This belly closes a small camera drone's frame and forms its two rear feet. Datum: ground z 0, x right, y forward; mm.

- Frame rim: z 11 from the tail (y −49) to y 31, falling to z 7.5 at y 35. Half width 21.5 at y 18, 20.4 at y −45.
- Frame ledges: tops z 16.5, inner faces x ±19.7, 4.6 long, at y 23.5 and −13; open inboard. Below them, from the rim to z 13, the frame's inner wall stands at x ±19.83 and ±19.56.
- Heat sink, 2 W: reaches down to z 6.7 over x ±11, y −14 to 19; needs outside air.
- Sensor barrels, tips z 5, y −23: 5.9 diameter at x ±7.4, 2.7 at x 0.
- Button 11 x 8 at (−9, 27); inside, from z 5.4 up, its flange stands out 0.7 all round. Light pipes 1.1 diameter at y 27, x 0, 4.3, 8.6, 12.9. Tail lamp 15 x 6 at y −43.
- Micro-USB socket at x −9 and microSD socket at x 4.5, both hanging down from z 11, facing aft.
- Standing load 0.9 N per foot.
- Removable for service; light; dry outdoor use.
- 1,000,000 a year.

The shell carries little load but has many openings, so I mould it in PC-ABS with a 0.9 mm wall. One tool then makes the openings, feet and fastenings together.

Four hooks rise through the frame and catch its ledges by 0.4 mm, so no screws are needed. Each hook bends over 5.6 mm above the rim. The front pair are about 1.06 mm thick and bend 0.4 mm. Their strain is 1.5 × 1.06 × 0.4 / 5.6² = 2%, acceptable for a joint opened only for service. The rear pair bend further: on the way in, their barbs, which reach x 20.1, must pass the frame's wall at x 19.56, so they bend 0.54 mm. At 1.06 mm thick their strain would be 1.5 × 1.06 × 0.54 / 5.6² = 2.7%, over the 2.5% or so that PC-ABS bears, and their outer faces, at x 19.6, would stand 0.04 mm inside that wall. I therefore take 0.15 mm off either face. At 0.76 mm thick the strain is 1.5 × 0.76 × 0.54 / 5.6² = 2%, and the outer faces clear the wall by 0.11 mm. The rim stops 0.1 mm short of the frame.

Three 29 mm wide scooped vents lie under the heat sink, and two slots in each flank give the air a second way. The scoops' hoods end at z 6.4, just below the fins. At full length the front hood's slope would run 0.14 mm into the button's flange at y 22.3 and tilt the button, so that hood ends at y 22. From there forward the shell's floor, flat at z 5.4, roofs the scoop; it is 0.7 mm thick at its thinnest. The sensor holes flare outward to keep the view open.

The feet are hollow fins with the same 0.9 mm wall, which keeps them light. The USB and card openings are notches in the rear rim. Slides form the flank slots and free the hooks' barbs.

The model, in CadQuery:

```python
"""Bottom shell."""

import math
import cadquery as cq

WALL = 0.9
SEAM = 0.1
BELLY_Z = 4.5
SKIRT_Z = 11
WAIST_Z = 24.6
HULL = {BELLY_Z: [(0, 58, 0), (19.8, 58, 0), (20.4, 18, 200), (19.6, -46.6, 2.4), (0, -49.8, 100)],
        WAIST_Z: [(0, 58, 0), (22.4, 58, 0), (24.0, 18, 200), (21.9, -48.0, 2.4), (0, -51.7, 100)]}
BELLY_SEAM = [(35, 2), (35, 7.5), (31, SKIRT_Z), (-60, SKIRT_Z)]
CLIPS_Y, CLIP_X, CLIP_W, CLIP_Z = (23.5, -13), 19.6, 4, 16.5
CLIPS_SLIM = (0, 0.15)                               # off either face of a hook; the rear ones bend further, past the frame's wall
BELLY_VENTS_Y, BELLY_VENT = (16.3, 3.6, -9), (29, 3.4)
HOOD_END = 22                                        # y; the power button's flange begins at 22.3
FLANK_SLOTS_Y, FLANK_SLOT = (12.5, -3), (14, 1.7, 7.9)   # length, height, z
SENSOR_Y, SENSOR_X = -23, 7.4
BUTTON = (-9, 27)
BUTTON_SIZE = (11, 8)
LAMPS_X = (0, 4.3, 8.6, 12.9)
LAMP_HOLE = 1.3
FOOT_X, TAIL_LIGHT = 15, (-43, 15, 6)                # y, width, length
USB_X, USB_W, CARD_X = -9, 8.2, 4.5
MAIN_Z = SKIRT_Z
PAD_Z = 27.8
PLATE_T = 0.8
PLATE_TOP = PAD_Z + 0.1 + PLATE_T


def tan(degrees):
    return math.tan(math.radians(degrees))


def whole(half):
    """A symmetric outline from its right half."""
    return half + [(-x, *rest) for x, *rest in half[-2:0:-1]]


def oblong(x, y, width, length, r=0):
    return [(x + i * width / 2, y + j * length / 2, r) for i, j in ((1, 1), (-1, 1), (-1, -1), (1, -1))]


def outline(points, z=0, inset=0, on="XY"):
    """A closed wire through corners (x, y, radius), moved inward by inset."""
    spots, radii = [cq.Vector(p[0], p[1]) for p in points], [p[2] if len(p) > 2 else 0 for p in points]
    n = len(spots)
    hand = math.copysign(1, sum(spots[k - 1].cross(spots[k]).z for k in range(n)))
    marks = []
    for k, spot in enumerate(spots):
        come, go = (spot - spots[k - 1]).normalized(), (spots[(k + 1) % n] - spot).normalized()
        turn = math.atan2(come.cross(go).z, come.dot(go))
        if abs(turn) < 1e-6:
            continue
        left = cq.Vector(-come.y - go.y, come.x + go.x).normalized()
        spot = spot + left * (hand * inset / math.cos(turn / 2))
        r = max(radii[k] - inset * hand * math.copysign(1, turn), 0.15) if radii[k] else 0
        run, sag = r * abs(math.tan(turn / 2)), math.copysign(r / math.cos(turn / 2) - r, turn)
        marks.append((spot - come * run, spot + left * sag, spot + go * run) if r else (spot,))
    wire = cq.Workplane(on).workplane(offset=z).moveTo(marks[0][0].x, marks[0][0].y)
    for mark, following in zip(marks, marks[1:] + marks[:1]):
        if len(mark) == 3:
            wire = wire.threePointArc((mark[1].x, mark[1].y), (mark[2].x, mark[2].y))
        wire = wire.lineTo(following[0].x, following[0].y)
    return wire.close()


def stack(*outlines):
    return cq.Workplane(obj=cq.Solid.makeLoft([o.val() for o in outlines], True))


def prism(points, z0, z1, draft=0, inset=0, on="XY"):
    """An outline drawn out from z0 to z1; it narrows toward z1 by the draft."""
    if not draft:
        return outline(points, z0, inset, on).extrude(z1 - z0)
    return stack(outline(points, z0, inset, on), outline(points, z1, inset + abs(z1 - z0) * tan(draft), on))


def across(profile, x0=-60, x1=60, inset=0):
    """A side profile (y, z) drawn out along x."""
    return prism(profile, x0, x1, inset=inset, on="YZ")


def along(section, y0, y1):
    """A cross-section (x, z) drawn out along y."""
    return prism(section, -y0, -y1, on="XZ")


def pair(shape):
    return shape.mirror("YZ", union=True)


def between(rings, z):
    """The outline at height z on the ruled wall through two outlines."""
    (z0, low), (z1, high) = sorted(rings.items())
    return [tuple(a + (b - a) * (z - z0) / (z1 - z0) for a, b in zip(p, q)) for p, q in zip(low, high)]


def hull(inset=0):
    low, high = BELLY_Z + inset, PLATE_TOP + 0.1
    body = stack(outline(whole(between(HULL, low)), low, inset), outline(whole(between(HULL, high)), high, inset))
    return body.faces("<Z").edges("not >Y").fillet(1.9 - inset)


def under_belly_seam(gap=0):
    return across([(y - gap, z - gap) for y, z in BELLY_SEAM] + [(-60, -5), (BELLY_SEAM[0][0] - gap, -5)])


def vent_scoop(y, grow=0):
    width, length = BELLY_VENT
    side = across([(y - length / 2 - grow, BELLY_Z - 1), (y - length / 2 - grow, BELLY_Z + 1 + grow), (y + length / 2, BELLY_Z + 1 + grow), (y + length / 2 + 10, BELLY_Z - 1 + grow), (y + length / 2 + 10, BELLY_Z - 1.5)])
    return side.intersect(prism(oblong(0, y + 5, width + 2 * grow, length + 10 + 2 * grow, 1.6 + grow), 2, 9))


def foot(inset=0):
    side = across([(-31.8, 7), (-42, 0, 1.5), (-45.8, 0, 1.2), (-46.9, 7)], inset=inset)
    return side.intersect(prism(oblong(FOOT_X, -42, 4.9, 30), 7, -1, 7, inset))


def make_bottom_shell():
    shell = hull().union(pair(foot()))
    shell = shell.cut(hull(WALL)).cut(pair(foot(WALL)))
    shell = shell.intersect(under_belly_seam(SEAM))

    for y in BELLY_VENTS_Y:
        room = cq.Workplane("XY", origin=(-20, y - 5, BELLY_Z + 0.3)).box(
            40, min(y + 7.5, HOOD_END) - (y - 5), 9 - (BELLY_Z + 0.3), centered=False)
        shell = shell.union(vent_scoop(y, WALL).intersect(room))
    for y in BELLY_VENTS_Y:
        shell = shell.cut(vent_scoop(y))
    for y in BELLY_VENTS_Y:
        shell = shell.cut(prism(oblong(0, y + 0.05, BELLY_VENT[0] - 0.2, BELLY_VENT[1] - 0.1, 1.5), 3, 9))

    length, height, z = FLANK_SLOT
    for y in FLANK_SLOTS_Y:
        shell = shell.cut(pair(across(oblong(y, z, length, height, 0.8), 18.8, 40)))

    for x, d in ((SENSOR_X, 6.2), (0, 3), (-SENSOR_X, 6.2)):
        shell = shell.cut(
            cq.Workplane("XZ", origin=(x, SENSOR_Y, 0))
            .polyline([(0, 4), (d / 2 + 0.9, 4), (d / 2, BELLY_Z + 0.4), (d / 2, 7), (0, 7)])
            .close()
            .revolve(360, (0, 0, 0), (0, 1, 0))
        )

    shell = shell.cut(prism(oblong(*BUTTON, *BUTTON_SIZE, 3.6), 3, 7, inset=-0.15))
    shell = shell.cut(
        cq.Workplane("XY", origin=(0, 0, 3))
        .pushPoints([(x, BUTTON[1]) for x in LAMPS_X])
        .circle(LAMP_HOLE / 2)
        .extrude(4)
    )
    shell = shell.cut(prism(oblong(0, *TAIL_LIGHT, 1.2), 3, 7, inset=-0.05))

    # Notches for a micro-USB B plug and a microSD card.
    shell = shell.cut(along(oblong(USB_X, MAIN_Z - 0.6, USB_W, 5, 0.8), -55, -46))
    shell = shell.cut(along(oblong(CARD_X, MAIN_Z, 11.8, 4.2, 0.4), -55, -46))

    for y, slim in zip(CLIPS_Y, CLIPS_SLIM):
        x, z, rim = CLIP_X, CLIP_Z + 0.03, SKIRT_Z - SEAM
        hook = [(x - 1.15 + slim, 5), (x - 0.95 + slim, z + 1.8), (x - 0.05 - slim, z + 1.8), (x + 0.5, z + 0.4), (x + 0.5, z), (x - slim, z), (x - slim, rim), (x + 1.3, rim), (x + 0.3, 6)]
        shell = shell.union(pair(along(hook, -60, 60).intersect(prism(oblong(x, y, 8, CLIP_W + 0.2), 5, 20, 0.6))))
    return shell


result = make_bottom_shell()
```
